We need the hub on which a robot's forearm tilts at the boom's nose. All positions are from the boom's middle plane.

A 16.98 mm shaft passes through two spherical plain bearings, whose inner rings end 46 mm to either side; the rings are 20.7 mm across at that face and stand 2 mm proud of the outer ones. Two steel side plates of the forearm, 5 mm thick, have their inner faces 24 mm to either side. A chain wheel, 7.2 mm thick, is centred at 40.5 mm on one side. Plates and wheel are bored 32.2 mm and will be welded on.

The chain drives the forearm with up to 150 Nm. The shaft also turns an angle sensor, so it must follow the forearm; it has a flat at its middle, 12 mm long and 1 mm deep. Rain and mud. Five a year.

All the torque enters at the chain wheel and leaves through the two plates, so the hub works as a torsion tube. At 32 mm outside and 17 mm inside, 150 Nm gives 150,000 / 5,920 = 25 MPa, which mild steel carries easily, and it welds well to its neighbours.

It is turned, 91.2 mm long, which leaves 0.4 mm to each bearing. The last 1.5 mm at each end is reduced to 22 mm. Only these noses can touch the inner rings, and the full diameter stays away from the fixed outer ones. The 32 mm part is 88.2 mm long and ends level with the chain wheel's outer face.

The bore is reamed to 17 mm after welding, when the heat has done its worst. An M6 thread at mid-length is tapped then too; its set screw bears on the shaft's flat and makes the shaft turn with the forearm. Zinc plating keeps off rust.

CAD program (FreeCAD, mm):

```python
"""Yoke hub."""

import FreeCAD as App
import Part
from FreeCAD import Vector

BOOM_W = 124
BOOM_T = 2
WRIST_BEARING = (17, 30, 10)
WRIST_BALL = (25, 14)
CUP_L = 12
YOKE_HUB_D = 32

WEB_Y = BOOM_W / 2 - BOOM_T
CUP_FACE = WEB_Y - CUP_L
YOKE_HUB_END = CUP_FACE - (WRIST_BALL[1] - WRIST_BEARING[2]) / 2 - 0.4

end = YOKE_HUB_END
shoulder = end - 1.5
edge = 0.5
bore_r = WRIST_BEARING[0] / 2
end_r = 22 / 2
hub_r = YOKE_HUB_D / 2

# Half section about z; every outer corner has a lead-in.
outline = [
    (bore_r + edge, -end),
    (end_r - edge, -end),
    (end_r, -end + edge),
    (end_r, -shoulder),
    (hub_r - edge, -shoulder),
    (hub_r, -shoulder + edge),
    (hub_r, shoulder - edge),
    (hub_r - edge, shoulder),
    (end_r, shoulder),
    (end_r, end - edge),
    (end_r - edge, end),
    (bore_r + edge, end),
    (bore_r, end - edge),
    (bore_r, -end + edge),
]
points = [Vector(r, 0, z) for r, z in outline]
section = Part.Face(Part.makePolygon(points + points[:1]))
hub = section.revolve(Vector(0, 0, 0), Vector(0, 0, 1), 360)

# Cross hole through one wall only
hole = Part.makeCylinder(6 / 2, hub_r, Vector(0, 0, 0), Vector(1, 0, 0))
hub = hub.cut(hole)

result = hub
Part.show(result)
```
